This plate hangs a drone's camera gimbal from its frame through four rubber isolators. Datum: the gimbal's vertical axis, with -y to the nose.

Above, the plate meets four 10 mm spacers with M4 screws at (±59.05, -50.27) and (±75.95, -3.56). Below, the isolators stand at (±38, ±36), each 20 mm across with an M4 stud 4.5 mm long that must not stand proud on top. Cables come down through the middle and need at least 30 mm.

The payload is up to 6 kg. In a hard landing each isolator may pull or push with 190 N. Mass matters, since the aircraft is at its limit. One per aircraft, 60 a year, used outdoors.

The rear isolators overhang the nearest screws by 55 mm, so bending sets the thickness. I take 5 mm of 6061-T6, which also gives the 4.5 mm studs a full thread and hides their ends.

A flat outline with open windows is quick to laser-cut, and only the four M4 isolator holes are tapped afterwards. The outline follows the four frame screws and the two rear isolators with an 8 mm margin.

Two overlapping windows, 120 x 44 mm and 52 x 78 mm, take out the middle. They save mass and leave far more than 30 mm for the cables. The narrowest strip between a rear isolator and its frame screw is 14.7 mm wide. The worst section lies a little nearer the screw, where it is 17 mm wide: 190 N x 40 mm gives about 107 MPa there, against a yield near 275 MPa.

The model, in OpenSCAD:

```openscad
// Payload plate.

$fn = 96;

CLEAR_M4 = 4.5;

function corners(x, y) = [[x, y], [-x, y], [-x, -y], [x, -y]];

HUB_R = 135;
HUB_L = 40;
HUB_FLANGE = 8;
HUB_PATTERN = corners((HUB_L - HUB_FLANGE) / 2, 19);

// Where the frame's screws stand at station k, 60 degrees apart, seen from above.
// Measured from the aircraft's centre, 90 mm behind the gimbal's axis; PAYLOAD_SCREWS shifts them to that axis.
function hub_screws(k, pattern) = [
    for (p = pattern)
        let (r = norm([HUB_R + p[0], p[1]]), a = 60 * k + atan2(p[1], HUB_R + p[0]))
            [r * cos(a), r * sin(a)]
];

PAYLOAD_POSTS = concat(
    hub_screws(4, [HUB_PATTERN[2], HUB_PATTERN[0]]),
    hub_screws(5, [HUB_PATTERN[3], HUB_PATTERN[1]])
);
GIMBAL_Y = -90;
PAYLOAD_T = 5;
DAMPERS = corners(38, 36);
DAMPER_D = 4;

PAYLOAD_SCREWS = [for (p = PAYLOAD_POSTS) [p[0], p[1] - GIMBAL_Y]];

module discs(d, at) {
    for (p = at)
        translate(p)
            circle(d = d);
}

module rounded_rectangle(w, l, r) {
    offset(r = r)
        square([w - 2 * r, l - 2 * r], center = true);
}

linear_extrude(PAYLOAD_T)
    difference() {
        // Counterclockwise from the front right damper
        offset(r = 8)
            polygon(concat([DAMPERS[0], DAMPERS[1]], PAYLOAD_SCREWS));

        translate([0, -6])
            rounded_rectangle(120, 44, 21);
        translate([0, -7])
            rounded_rectangle(52, 78, 8);
        discs(CLEAR_M4, PAYLOAD_SCREWS);
        discs(DAMPER_D, DAMPERS);
    }
```
